One half of the housing for a drone's retracting leg; the opposite half meets it on the mid-plane. Datum: the leg's pivot, x outward, y up.

- Mounting plate: underside at y = 17.1, with 2.7 mm holes at x = -7 and 13, 14 mm from the mid-plane.
- Trunnion: 11 mm thick, on a 4 mm pin. It leaves downward and swings from 12° to 82° outward. With the leg down, a horn on its inner side, top at y = 0 and reaching to x = -13, stops against a ledge of the housing. A spring washer, 9 mm across and 0.7 mm high when pressed, lies on this side.
- M3 screw at y = 10: 2.3 mm journal from x = -15 to -12.5; thrust collar 6.35 × 3 mm from 18.5; gear motor 24 × 10 × 12 mm from 23.4.
- Barrel nut: 6.35 mm across, 16.4 mm long, guided from x = -7 to 11.

In a slanting landing the nut, at x = 11, pushes up on this half with 500 N. Stay above y = -15. Dusty, dry use; 600 a year.

The inside needs a groove, bearing seats and a motor pocket, all open to the mid-plane. Moulding forms them in one draw, so I use PA6-GF30, with one slide for what opens upward.

The nut's groove decides the strength. The main room is 5.8 mm deep and the groove 8.4 mm, so the nut's end, less a 0.3 mm chamfer, bears over 2.1 × 6.35 mm: 500 / 13.3 = 38 MPa. The outer face lies 10 mm from the mid-plane, which leaves 1.6 mm behind the groove. The groove's ends stop the nut.

Two walls hold the collar with 0.1 mm of play each way, so screw thrust stays off the gear motor. A round recess, 6.2 mm deep, seats the washer.

A 3 mm flange with two ribs reaches out for the mounting holes. The motor's box stands 0.4 mm clear of the plate, so the stiffer main box takes the prying. Edges at the leg's opening lean 4°, because the mould shuts off there. Three sunk screw holes join the halves.

CAD program (CadQuery, mm):

```python
"""Retract cover."""

from math import radians, tan
import cadquery as cq

DRAFT = 1
CLEAR = {2.2: 2.4, 2.5: 2.7, 3: 3.2}
GAP = 20
CENTRE_T = 1.9
BELLY = -GAP / 2 - CENTRE_T
PIVOT_Z = -29
LEG_SWING = 70
SCREW_H = 10
NUT_X, LOCK_X = SCREW_H * tan(radians(LEG_SWING / 2)), 11           # the nut swings the leg between -NUT_X and NUT_X, and locks it down at LOCK_X
NUT_D, NUT_L, PIN_D = 6.35, 16.4, 4
WASHER_D = 9
WASHER_GAP = 0.7
CASE_TOP, CASE_HALF, CASE_ROOM, CASE_WALL = BELLY - PIVOT_Z, 10, 5.8, 1.6
CASE_BOX, CASE_STEP, CASE_END = (-18.2, 13.5, -7), (24, 2.8), 49
CASE_SCREWS, CASE_SINK = ((-15.4, 13.8), (-15.4, 2.8), (16, 6)), 2.8
CASE_FLANGE, CASE_BOLTS = (-12, 18, 18, 3), ((-7, 14), (13, 14))    # from, to, reach, thickness
CASE_RIBS, CASE_RIB_H = (-3, 16.8), 5
CASE_CORE, CASE_CORE_DEPTH = (19, 22, 5, 8.4), 9                    # cored from above, beside the collar
CASE_BOSS, LEDGE_X = -13, -9.5                  # the wall that carries the screw's tip, and the ledge that stops the horn
SHUT_OFF, MOUTH_FLARE = 4, 0.5                  # lean of the edges of the leg's and the leads' openings, and what it adds a side at the split
GEARMOTOR, GEARMOTOR_X = (24, 10, 12), 23.4     # N20
MOTOR_TAIL, MOTOR_TAGS = (4.5, 1), (4.2, 2)     # its rear boss (across, long) and solder tags (off the axis, long)
SCREW_TIP = -15
JOURNAL_D = 2.3
COLLAR_X, COLLAR_D, COLLAR_L, COLLAR_PLAY = 18.5, 6.35, 3, 0.1
TRUNNION_T = 11


def outline(points):
    return cq.Workplane("XY").polyline(points).close()


def oblong(x0, x1, y0, y1, z=0):
    return cq.Workplane("XY", origin=((x0 + x1) / 2, (y0 + y1) / 2, z)).rect(x1 - x0, y1 - y0)


def retract_rooms():
    """What the core of a housing half forms: (sketch, depth, draft). At the two openings it shuts on the cavity, and leans more."""
    x0, x1, low = CASE_BOX
    top, step = CASE_TOP - CASE_WALL, CASE_STEP[1]
    length, height, width = GEARMOTOR
    wall, under, ledge = COLLAR_X - COLLAR_PLAY - CASE_WALL, SCREW_H - 1.7, 0.05
    inner, outer = CASE_BOSS - MOUTH_FLARE, x1 + MOUTH_FLARE
    room = [(x0 + 2, low + 2), (0, low + 2), (x1, step), (x1, under - 1),
            (x1 + 1, under), (wall, under), (wall, top), (CASE_BOSS, top), (CASE_BOSS, under - 1.5), (LEDGE_X, 1.8), (LEDGE_X, ledge), (x0 + 2, ledge)]
    mouth = [(inner, low - 2), (outer, low - 2), (outer, step + 1), (x1 - 1, step + 2.5), (inner, low + 3)]
    return [(outline(room), CASE_ROOM, DRAFT / 2), (outline(mouth), CASE_ROOM, SHUT_OFF),
            (oblong(GEARMOTOR_X - 0.2, GEARMOTOR_X + length + 0.2, SCREW_H - height / 2 - 0.08, SCREW_H + height / 2 + 0.08), width / 2 + 0.05, DRAFT / 2),
            (oblong(GEARMOTOR_X + length - 1, CASE_END + 2, SCREW_H - MOTOR_TAIL[0] / 2 - 0.4, SCREW_H + MOTOR_TAIL[0] / 2 + 0.4), MOTOR_TAGS[0] + 0.9, SHUT_OFF),
            (cq.Workplane("XY").circle((WASHER_D + 0.6) / 2), TRUNNION_T / 2 + WASHER_GAP, DRAFT / 2)]


def retract_core():
    x0, x1, z0, z1 = CASE_CORE
    section = cq.Sketch().rect(x1 - x0, z1 - z0).vertices().fillet(0.5)
    return (cq.Workplane("XZ", origin=((x0 + x1) / 2, CASE_TOP, (z0 + z1) / 2))
            .placeSketch(section).extrude(CASE_CORE_DEPTH, taper=DRAFT))


x0, x1, low = CASE_BOX
step_x, step = CASE_STEP
f0, f1, reach, thick = CASE_FLANGE
over, nose = CASE_TOP + 1, GEARMOTOR[2] / 2 + CASE_WALL

p = outline([(x0, low), (x1, low), (x1, step), (step_x, step), (step_x, over), (x0, over)]).extrude(CASE_HALF, taper=DRAFT / 2)
gearbox = cq.Solid.makeLoft(
    [oblong(step_x - 1, CASE_END - z / 100, step + inset, CASE_TOP - inset, z).val()
     for z, inset in ((0, 0.4), (nose - 1.6, 0.5), (nose - 0.5, 1), (nose, 2))], True)       # clear of the plate, so that the box takes the leg's prying
p = p.union(cq.Workplane(obj=gearbox))
p = p.union(oblong(f0, f1, CASE_TOP - thick, over, CASE_HALF - 1).extrude(reach - CASE_HALF + 1, taper=DRAFT / 2))
for x in CASE_RIBS:
    rib = cq.Solid.makeLoft(
        [oblong(x - w / 2, x + w / 2, CASE_TOP - thick - h, CASE_TOP - 1, z).val()
         for w, h, z in ((1.7, CASE_RIB_H, CASE_HALF - 0.2), (1.4, 0.2, reach - 1))], True)
    p = p.union(cq.Workplane(obj=rib))
p = p.cut(oblong(x0 - 1, CASE_END, CASE_TOP, over + 1).extrude(60, both=True))

for room, depth, draft in retract_rooms():
    p = p.cut(room.extrude(depth, taper=draft))
for d, start, end in ((JOURNAL_D + 0.2, SCREW_TIP - 0.5, CASE_BOSS + 1), (CLEAR[3] + 0.1, COLLAR_X - 3, COLLAR_X), (4.2, COLLAR_X, GEARMOTOR_X),
                      (COLLAR_D + 0.4, COLLAR_X - COLLAR_PLAY, COLLAR_X + COLLAR_L + COLLAR_PLAY)):     # the collar's walls take the thrust both ways
    p = p.cut(cq.Workplane("YZ", origin=(start, SCREW_H, 0)).circle(d / 2).extrude(end - start))

# guide of the barrel nut; its ends are the stops
p = p.cut(cq.Workplane("XY", origin=((LOCK_X - NUT_X) / 2, SCREW_H, CASE_ROOM))
          .slot2D(LOCK_X + NUT_X + NUT_D + 0.2, NUT_D + 0.2)
          .extrude(NUT_L / 2 + 0.2 - CASE_ROOM))
p = p.cut(retract_core())
p = p.cut(cq.Workplane("XY").circle((PIN_D + 0.05) / 2).extrude(60, both=True))
p = p.cut(cq.Workplane("XZ", origin=(0, CASE_TOP, 0)).pushPoints(CASE_BOLTS).circle(CLEAR[2.5] / 2).extrude(thick + 1, both=True))
p = p.cut(cq.Workplane("XY").pushPoints(CASE_SCREWS).circle(CLEAR[2.2] / 2).extrude(CASE_HALF, taper=-DRAFT / 2))
p = p.cut(cq.Workplane("XY", origin=(0, 0, CASE_HALF)).pushPoints(CASE_SCREWS).circle(4.4 / 2).extrude(CASE_SINK, both=True))

result = p
```
